A robot arm over food turns a corner between two welded 45 mm square stainless tubes. This part closes that corner underneath, behind and at the ends, against fat and water. Origin: the cross tube's left end, rear face and underside; x right, y rearward, z up.

- The cross tube runs right from x 0, over y −45 to 0 and z 0 to 45.
- The second tube leaves its rear face at x 3 to 48 and falls 15° rearward. At y 40 its underside is at z −12.5.
- Two stiffening plates fill x 48 to 158, y 0 to 37, between z 4 and 31.
- A lid lies at z 45 over x −2 to 174, back to y 40.
- Room below: to z −40.
- Water that gets in must be let out through an M4 plug.
- The tubes and plates carry the arm's working loads.
- One per arm, 200 a year.

The corner needs a box that is open at the top and cut round two tubes. I fold it from one blank of 2 mm 304, which is thick enough to weld to the tubes, and close the corners by welding.

The outline follows the lid: 176 mm long and 85 mm deep. The floor lies 32 mm under the cross tube and so passes below the falling tube as well. The front wall stops at the cross tube's underside, where it is welded. The left wall runs up past the tube's open end and closes it.

The rear wall is full height, with a window for the second tube at x 2.5 to 48.5 and z −13 to 35. If the wall only dropped to z −13 there, the corner would stay open behind: 11 mm high between the tube's top, at z 34, and the lid, and 3 mm wide between the tube and the left wall. The right wall is stepped round the cross tube.

With its window closed all round, the pan can't come up from below. It goes on over the second tube's rear end and slides forward along the tube, with about 0.4 mm of play or more on each side. The gap that remains, about 1 mm at most, is welded shut. I ask the arm's designer for this order: the two tubes and the stiffening plates are welded first, then the pan goes on, and only then is anything welded to the second tube's rear end.

All high edges end 2 mm below the lid. A hole in the floor takes a pressed-in M4 nut for the drain plug. I have the nut pressed in from below: inside, its 2 mm high body would keep water that deep in the pan. Below, nut and a 4 mm high plug head reach to z −38, which the room allows.

CAD program (CadQuery, mm):

```python
"""Elbow pan. The brief's origin lies at x -598, y -255, z 723 here; the axes run the same way."""

import cadquery as cq

CLINCH_HOLE = 5.4  # M4 self-clinching nut

BED_T = 11
SLIDE_T = 14
SHIM_T = 0.5
BLOCK_H = 30
SPINE_X = -420.5
LIFT_BED_X = SPINE_X - 30 - SHIM_T - BED_T
CARRIAGE_X = LIFT_BED_X - BLOCK_H - SLIDE_T
ARM_Y = -277.5
ARM_Z = 745.5
ARM_LOW, ARM_TOP, ARM_FRONT, ARM_BACK = ARM_Z - 22.5, ARM_Z + 22.5, ARM_Y - 22.5, ARM_Y + 22.5
SPACER_L = 32
MOUNT_T = 12
MOUNT_X = CARRIAGE_X - SPACER_L - MOUNT_T
ELBOW_X = (-600, -424)
ELBOW_Y = -215
ELBOW_Z = 691
DRAIN_SCREW = (-500, ARM_FRONT + 12, ELBOW_Z)


def block(x, y, z):
    """A box between the two limits given for each axis."""
    return cq.Workplane(origin=(x[0], y[0], z[0])).box(x[1] - x[0], y[1] - y[0], z[1] - z[0], centered=False)


(x0, x1), y0, y1, z0, z1 = ELBOW_X, ARM_FRONT, ELBOW_Y, ELBOW_Z, ARM_TOP - 2
t = 2
radius = 2  # inside the bends
gap = 0.15
bend = t + radius
seam = t + gap  # from a sharp corner to the flange's end, left to weld

# the floor with its bends, first front and back, then left and right
pan = (
    block((x0 + bend, x1 - bend), (y0, y1), (z0, ARM_LOW))
    .edges("|X and <Z").fillet(bend)
    .cut(
        block((x0 + bend, x1 - bend), (y0 + t, y1 - t), (z0 + t, ARM_LOW))
        .edges("|X and <Z").fillet(radius)
    )
)
sides = (
    block((x0, x1), (y0 + bend, y1 - bend), (z0, ARM_LOW))
    .edges("|Y and <Z").fillet(bend)
    .cut(
        block((x0 + t, x1 - t), (y0 + bend, y1 - bend), (z0 + t, ARM_LOW))
        .edges("|Y and <Z").fillet(radius)
    )
)

# the flanges run past the bends to the seams
front = block((x0 + seam, x1 - seam), (y0, y0 + t), (z0 + bend, ARM_LOW))
back = block((x0 + seam, x1 - seam), (y1 - t, y1), (z0 + bend, z1))
left = block((x0, x0 + t), (y0 + seam, y1 - seam), (z0 + bend, z1))
right = (
    cq.Workplane("YZ", origin=(x1 - t, 0, 0))
    .polyline([
        (y0 + seam, z0 + bend),
        (y1 - seam, z0 + bend),
        (y1 - seam, z1),
        (ARM_BACK + 0.3, z1),
        (ARM_BACK + 0.3, ARM_LOW),
        (y0 + seam, ARM_LOW),
    ])
    .close()
    .extrude(t)
)
pan = pan.union(sides).union(front).union(back).union(left).union(right)

# the pan slides on along the second tube
window = (
    cq.Workplane("XZ", origin=(MOUNT_X - 22.5, y1, ARM_LOW + 11))
    .rect(46, 48)
    .extrude(3)
    .edges("|Y").fillet(4)
)
pan = pan.cut(window)

# its nut is pressed in from below, so that the pan drains dry
pan = pan.cut(cq.Workplane(origin=DRAIN_SCREW).circle(CLINCH_HOLE / 2).extrude(t))

result = pan
```
